Backbone of a car's wiper module: it joins two pivot housings and carries the gear motor. Datum: the part's long axis, midway between the motor's two screws.

- Pivot housings: each has a spigot 17 mm across that enters 33 mm. The part ends 172.5 mm left and 210.5 mm right of the datum. Each spigot has four grooves 1.5 mm deep, running from about 11 to 26 mm from the part's end, 38 degrees either side of front and of back.
- Motor: two flat soles rest 5 mm above the axis and reach 53 mm to each side. M6 screws stand 43.5 mm each side of the datum, with heads 10.5 mm across and 3.3 mm high. Their nuts sit in the soles, so the screws come from below.
- Load: 600 N along the axis, acting 49.5 mm in front of it at one end.
- Rain and road salt.
- Light, since the module's mass is limited; 200,000 a year.

The offset pull bends the part with 600 N x 49.5 mm = 29.7 N m. A 20 x 1.5 tube in S355 has a section modulus of 375 mm³, so it sees 79 MPa, and its 17 bore fits the spigots. It weighs about 260 g. Zinc protects it.

The soles need a flat 5 above the axis, so the middle is pressed to 10 high over 124 mm. The girth stays constant, so the wall is neither stretched nor gathered, and 28 mm run-outs ease it back to round.

Each screw has a 6.6 hole in the upper wall and an 11.5 hole below it. The head passes through the lower wall and clamps only the upper one, so tightening cannot crush the tube. The 7 mm inside leaves room for the head.

Four dents 1.5 deep at each end press into the spigot's grooves and lock it against pull and twist. The tube is sawn to length and its seat is flattened. The holes are pierced after flattening, so they stay round, and before the housings go in, since the lower wall needs a die bar behind it, slid in from the tube's end. Then one stroke crimps both ends onto the spigots while the tool holds the tube by its seat, which keeps the seat true to the pivots.

The part in CadQuery (millimetres):

```python
"""Frame tube. The origin is the brief's datum: x runs along the axis to the right, y up, z to the front."""

import math
import cadquery as cq

LEFT, RIGHT = 0, 1
PIVOT_X = (-198, 236)
TUBE_D = 20
TUBE_WALL = 1.5
SEAT_H, SEAT_HALF, SEAT_RUN = 10, 62, 28  # the flattened middle: height, half length, run-out
DENT_R, DENT_DEEP, DENT_AT, DENT_ANGLE = 4, 1.5, (11, 26), 38
SHOULDER = 24.5
ROOT_R = 1
TUBE_X = (PIVOT_X[LEFT] + SHOULDER + ROOT_R, PIVOT_X[RIGHT] - SHOULDER - ROOT_R)
BOLT_X = 43.5
BOLT_HOLE = 6.6
HEAD_HOLE = 11.5


def dent(radius):
    """The crimping punch at one dent, measured from the tube's end along x."""
    start, end = DENT_AT
    diagonal = radius * math.sqrt(0.5)
    return (
        cq.Workplane("XY")
        .moveTo(start - radius, 0)
        .threePointArc((start - diagonal, -diagonal), (start, -radius))
        .lineTo(end, -radius)
        .threePointArc((end + diagonal, -diagonal), (end + radius, 0))
        .close()
        .revolve(360, (0, 0, 0), (1, 0, 0))
        .translate((0, 0, TUBE_D / 2 + DENT_R - DENT_DEEP))
    )


def tube_body(inset):
    """The outside of the flattened tube, or with inset its bore. The girth stays the same."""
    def section(x, squeezed):
        high = TUBE_D - (TUBE_D - SEAT_H) * squeezed
        half = max(math.pi * (TUBE_D - high) / 2, 0.01) / 2
        r = high / 2 - inset
        return (
            cq.Workplane("YZ", origin=(x, 0, 0))
            .moveTo(r, 0)
            .lineTo(r, half)
            .threePointArc((0, half + r), (-r, half))
            .lineTo(-r, 0)
            .lineTo(-r, -half)
            .threePointArc((0, -half - r), (r, -half))
            .close()
            .val()
        )

    shares = [k / 4 for k in range(5)]
    eased = [(SEAT_HALF + SEAT_RUN * u, 1 - u * u * (3 - 2 * u)) for u in shares]
    runs = [
        [(TUBE_X[0], 0), (-eased[-1][0], 0)],
        [(-x, s) for x, s in eased],
        [(-SEAT_HALF, 1), (SEAT_HALF, 1)],
        eased,
        [eased[-1], (TUBE_X[1], 0)],
    ]
    lengths = [cq.Solid.makeLoft([section(*row) for row in run]) for run in runs]
    return cq.Workplane(obj=lengths[0].fuse(*lengths[1:]).clean())


DENT_WAYS = [
    cq.Location((0, 0, 0), (1, 0, 0), half + way * DENT_ANGLE)
    for half in (0, 180)
    for way in (1, -1)
]
DENTS = [
    cq.Location((x, 0, 0), (0, 1, 0), turn) * way
    for x, turn in zip(TUBE_X, (0, 180))
    for way in DENT_WAYS
]

hollow, tube = tube_body(TUBE_WALL), tube_body(0)
inner_punch, outer_punch = dent(DENT_R + TUBE_WALL).val(), dent(DENT_R).val()
for place in DENTS:
    hollow = hollow.cut(cq.Workplane(obj=inner_punch.moved(place)))
    tube = tube.cut(cq.Workplane(obj=outer_punch.moved(place)))
tube = tube.cut(hollow)

for diameter, way in ((BOLT_HOLE, -1), (HEAD_HOLE, 1)):  # the motor screws' heads go in from below
    holes = (
        cq.Workplane("XZ")
        .pushPoints([(-BOLT_X, 0), (BOLT_X, 0)])
        .circle(diameter / 2)
        .extrude(way * SEAT_H)
    )
    tube = tube.cut(holes)

result = tube
```
